Design the cheek of a toy excavator's bucket. Two of them, 45 mm apart, hold four cross panels, each 2.5 mm thick. Positions are the middle of each panel's tab, from the top panel's, with x forward and y up:

| Panel | x, y | Angle | Tab width |
|---|---|---|---|
| Top | 0, 0 | 0° | 8 |
| Back 1 | 22.6, −7.0 | −40° | 6 |
| Back 2 | 31.9, −25.4 | −87° | 6 |
| Lip | 22.4, −49.0 | −129° | 8 |

The top panel starts at x = −13.5. On its inner face, the lip's straight edge ends at 13.0, −58.7, and its teeth stand 5.6 mm beyond. Screws with 5 mm heads enter the top and lip tabs from outside.

The bucket carries 15 g of beads. With the arm at full stretch, the top panel slopes 30° down to the front as the bucket meets the table; the bucket's teeth must reach the table before the cheek does, and children handle it, so no sharp corners. 40,000 a year.

Four tabs at four angles call for accurate slots, and a laser cuts them together with the outline. Plywood of 2.5 mm is plenty for 15 g.

Each slot is 0.2 mm larger than its tab both ways: 8.2 or 6.2 long and 2.7 wide. The outline follows the panels 3.5 mm outside their middle planes, which leaves 2.15 mm of wood behind every slot. Where the panels change direction the edge is rounded to R22, so the cheek becomes a smooth D.

At the mouth the edge runs straight from the top panel to the lip. The upper corner stands 2 mm past the top panel and is blunted to 0.5 mm. Under the lip, the heel is cut back 3.5 mm from the lip's edge, so that the teeth lead into the beads; both corners there are obtuse. At full stretch the heel is still about 1 mm above the table when the teeth touch it. The two plain back panels need no screws, since the cheeks shut them in.

CAD program (build123d, mm):

```python
"""Bucket side."""

import math
from build123d import *

PLY = 2.5
TAB_PLAY = 0.2
SLOT_W = PLY + TAB_PLAY
WIDE_TAB, NARROW_TAB = 8, 6  # with and without a screw
BUCKET_RIM = 3.5
BUCKET_R = 22
PANEL_ANGLES = (0, -40, -87, -129)  # top panel, two back panels and lip, against the top panel
TOP_PANEL, BACK_PANEL, PANEL_GAP = 27, 21, 0.3
LIP_LEN = 29
LIP_TAB_AT = 15.5
POINT_R = 0.5  # blunts the upper corner
BUCKET_PEAK, BUCKET_HEEL = 2, 3.5  # the side runs past the top panel, and is cut back under the lip


def polar(start, length, angle):
    return (start[0] + length * math.cos(math.radians(angle)), start[1] + length * math.sin(math.radians(angle)))


def bucket_panels():
    """For each panel: where its inner face starts, its direction and its tab's place, from the middle of the top panel."""
    start, panels = (-TOP_PANEL / 2, -PLY / 2), []
    sizes = [(TOP_PANEL, TOP_PANEL / 2), *[(BACK_PANEL, BACK_PANEL / 2)] * 2, (LIP_LEN, LIP_TAB_AT)]
    for angle, (length, tab_at) in zip(PANEL_ANGLES, sizes):
        panels.append((start, angle, polar(polar(start, tab_at, angle), PLY / 2, angle + 90)))
        start = polar(start, length + PANEL_GAP, angle)
    return panels


PANELS = bucket_panels()
LIP_EDGE = polar(PANELS[-1][0], LIP_LEN, PANEL_ANGLES[-1])

rim, lip_angle = BUCKET_RIM + PLY / 2, PANEL_ANGLES[-1]
bends = [polar(start, rim / math.cos(math.radians(before - angle) / 2), (before + angle) / 2 + 90)
         for before, (start, angle, _) in zip(PANEL_ANGLES, PANELS[1:])]
peak = (-TOP_PANEL / 2 - BUCKET_PEAK, bends[0][1])
heel = polar(polar(LIP_EDGE, -BUCKET_HEEL, lip_angle), rim, lip_angle + 90)
with BuildPart() as side:
    with BuildSketch() as outline:
        Polygon(peak, LIP_EDGE, heel, *bends[::-1], align=None)
        fillet([outline.vertices().sort_by_distance((*bend, 0))[0] for bend in bends], BUCKET_R)
        fillet(outline.vertices().sort_by(Axis.X)[0], POINT_R)
        for (_, angle, tab), length in zip(PANELS, (WIDE_TAB, NARROW_TAB, NARROW_TAB, WIDE_TAB)):
            with Locations(tab):
                Rectangle(length + TAB_PLAY, SLOT_W, rotation=angle, mode=Mode.SUBTRACT)
    extrude(amount=PLY)

result = side.part
```
